A wire feeder whose case is live during welding, at up to about 100 V, stands on an earthed aluminium bracket on a robot's elbow. This part keeps the two apart. Measured from the middle of the feeder's front edge, the bracket is 110 mm wide and runs from 62 mm ahead to 176 mm back. The feeder's foot is plastic, 22 mm thick and 128 mm wide, and runs from 4 to 217 mm back; the live case sits on top of it. Four M6 bolts, live like the case, clamp the feeder down from under the bracket. Each runs in an insulating bush of 8.8 mm, which has an 18 mm collar under the bracket and passes through the bracket into the foot, 33 and 163 mm back and 30 mm either side of the middle.

The feeder loads the bracket with up to 150 N and shakes as the arm moves. Metal dust and some moisture settle around it. We need 300 a year.

A flat sheet between foot and bracket is all it takes. I choose acetal, because it insulates, takes up little water and comes as sheet. Laser cutting needs no tool for 300 pieces a year.

The sheet is 168 x 110 mm. It covers the bracket's full width and ends flush with its back edge, so nothing sticks out to be broken off. Dust that bridges this 2 mm edge only reaches the foot, which is plastic and holds the case 22 mm higher. Four 9 mm holes clear the bushes by 0.1 all round.

The voltage alone would allow a film. I take 2 mm, because it can be handled and fitted without tearing, and it lifts the foot off the dust on the bracket. The load is no concern: 150 N on 18,000 mm² is under 0.01 MPa. The bolts press far harder. But even 3 kN from each, which already puts some 60 MPa on the plastic bush under the bolt's head, gives the sheet only 16 MPa on a ring as wide as the collar, 18 mm outside and 9 mm inside. Acetal yields at about 60 MPa.

CAD program (build123d, mm):

```python
"""Insulator."""

import math
from dataclasses import dataclass, replace
from build123d import *

STOCK = 3  # machining stock on castings
DRILL_POINT = 140
PITCH = {3: 0.5, 4: 0.7, 5: 0.8, 6: 1, 8: 1.25, 10: 1.5, 12: 1.75, 16: 2}
TAP_DRILL = {3: 2.5, 4: 3.3, 5: 4.2, 6: 5, 8: 6.8, 10: 8.5, 12: 10.2, 16: 14}
CLEARANCE = {3: 3.4, 4: 4.5, 5: 5.5, 6: 6.6, 8: 9, 10: 11, 12: 13.5, 16: 18}
ADD, CUT = Mode.ADD, Mode.SUBTRACT
ORIGIN = Location()


def up(z):
    return Pos(0, 0, z)


def over(z):
    """The place at height z, looking back down."""
    return Pos(0, 0, z) * Rot(180, 0, 0)


def grid_of(width, height, x=0, y=0):
    return tuple((x + i * width / 2, y + j * height / 2) for i, j in ((1, 1), (-1, 1), (-1, -1), (1, -1)))


def rectangle(x0, y0, x1, y1, radius=0):
    return (x0, y0, radius), (x1, y0, radius), (x1, y1, radius), (x0, y1, radius)


def inset(corners, by):
    """The outline (x, y, corner radius) moved inward."""
    points = [Vector(c[0], c[1]) for c in corners]
    sense = math.copysign(1, sum(a.cross(b).Z for a, b in zip(points, points[1:] + points[:1])))
    moved = []
    for before, here, after, corner in zip(points[-1:] + points, points, points[1:] + points[:1], corners):
        a, b = (here - before).normalized(), (after - here).normalized()
        place = here + Vector(-a.Y - b.Y, a.X + b.X) * (sense * by / (1 + a.dot(b)))
        moved.append((place.X, place.Y, max(corner[2] - by * math.copysign(1, sense * a.cross(b).Z), 2) if corner[2] else 0))
    return tuple(moved)


def outline(corners):
    """The face inside a row of corners (x, y) or (x, y, radius)."""
    points, runs = [Vector(c[0], c[1]) for c in corners], []
    for before, here, after, corner in zip(points[-1:] + points, points, points[1:] + points[:1], corners):
        radius = corner[2] if len(corner) > 2 else 0
        a, b = (before - here).normalized(), (after - here).normalized()
        half = math.acos(max(-1, min(1, a.dot(b)))) / 2
        runs.append((here + a * (radius / math.tan(half)), here + (a + b).normalized() * (radius / math.sin(half) - radius), here + b * (radius / math.tan(half))) if radius else (here,))
    edges = []
    for run, following in zip(runs, runs[1:] + runs[:1]):
        if len(run) == 3:
            edges.append(Edge.make_three_point_arc(*run))
        if (following[0] - run[-1]).length > 1e-6:
            edges.append(Edge.make_line(run[-1], following[0]))
    face = Face(Wire(edges))
    return face if face.normal_at().Z > 0 else -face


@dataclass(frozen=True)
class Bolts:
    """A group of cap screws. They go into the tapped face at z = 0 of at, and their heads bear at z = grip."""
    size: int
    length: int
    grip: float
    points: tuple
    at: Location = ORIGIN
    through: float = 0  # thickness of a piece that is tapped right through
    deep: float = 0  # thread depth, where a standard sets it

    @property
    def pitch(self):
        return PITCH[self.size]

    @property
    def depth(self):
        return self.through or self.deep or math.ceil(self.length - self.grip + 1.5 * self.pitch)

    @property
    def drilled(self):
        return self.through or self.depth + math.ceil(2.5 * self.pitch)

    @property
    def mouths(self):
        return [self.at * Pos(x, y) for x, y in self.points]

    @property
    def heads(self):
        return [mouth * up(self.grip) for mouth in self.mouths]

    @property
    def threads(self):
        return [{"male": False, "d": self.size, "pitch": self.pitch, "from": list(m.position), "to": list((m * up(-self.depth)).position)} for m in self.mouths]

    def on(self, place):
        return replace(self, at=place * self.at)

    def seen_from(self, place):
        return self.on(place.inverse())


@dataclass(frozen=True)
class Land:
    """A flat machined face at z = 0 of at: all that stands within corners, up to height, is milled away."""
    at: Location
    corners: tuple
    height: float = 2 * STOCK


def pad(at, corners, height, draft=0, mode=ADD):
    """Extrudes an outline along z of at; with draft it narrows as it goes."""
    if draft:
        loft([at * outline(corners), at * up(height) * outline(inset(corners, abs(height) * math.tan(math.radians(draft))))], ruled=True, mode=mode)
    else:
        extrude(at * outline(corners), amount=height, dir=Plane(at).z_dir, mode=mode)


def spun(at, corners, mode=ADD):
    """Revolves an outline of (radius, z) about z of at."""
    revolve(at * Plane.XZ.location * outline(corners), Axis(at.position, Plane(at).z_dir), mode=mode)


def boss(at, d, height, draft=0, mode=ADD):
    spun(at, [(0, 0), (d / 2, 0), (d / 2 - abs(height) * math.tan(math.radians(draft)), height), (0, height)], mode)


def tapped(*groups):
    for bolts in groups:
        major, minor = bolts.size / 2, TAP_DRILL[bolts.size] / 2
        point = minor / math.tan(math.radians(DRILL_POINT / 2))
        below = [(0, -bolts.depth)] if bolts.through else [(minor, -bolts.depth), (minor, -bolts.drilled), (0, -bolts.drilled - point)]
        hole = Solid.revolve(Plane.XZ.location * outline([(0, 0), (major, 0), (major, -bolts.depth), *below]), 360, Axis.Z)
        add([hole.moved(mouth) for mouth in bolts.mouths], mode=CUT)


ELBOW_TOP = 104
FEEDER_PAD = rectangle(40, -56, 98, 44, 10)
ELBOW_FEEDER_LAND = Land(up(ELBOW_TOP + 4), inset(FEEDER_PAD, -3))
BRACKET_THICK = 8
BRACKET_BOLTS = Bolts(8, 20, BRACKET_THICK, grid_of(28, 64, 72, -6), ELBOW_FEEDER_LAND.at)


@dataclass(frozen=True)
class Plate:
    """A flat piece on z = 0, with round holes (x, y, d), windows and tapped holes."""
    thickness: float
    corners: tuple
    holes: tuple = ()
    windows: tuple = ()
    threads: tuple = ()


def centred(width, height, radius, x=0, y=0):
    return rectangle(x - width / 2, y - height / 2, x + width / 2, y + height / 2, radius)


INSULATOR_THICK = 2
BUSH_COLLAR = 3
FEEDER_FOOT = 22
FEEDER_BOLTS = Bolts(6, 45, BUSH_COLLAR + BRACKET_THICK + INSULATOR_THICK + FEEDER_FOOT, grid_of(130, 60, 98), over(FEEDER_FOOT), through=8)
BRACKET_HALF = 55
BRACKET_HOLE = CLEARANCE[BRACKET_BOLTS.size]
INSULATOR = Plate(INSULATOR_THICK, centred(168, 2 * BRACKET_HALF, 6, 92), tuple((x, y, BRACKET_HOLE) for x, y in FEEDER_BOLTS.points))
plate = INSULATOR

with BuildPart() as piece:
    pad(ORIGIN, plate.corners, plate.thickness)
    for x, y, d in plate.holes:
        boss(Pos(x, y), d, plate.thickness, mode=CUT)
    for window in plate.windows:
        pad(ORIGIN, window, plate.thickness, mode=CUT)
    tapped(*plate.threads)

result = piece.part
```
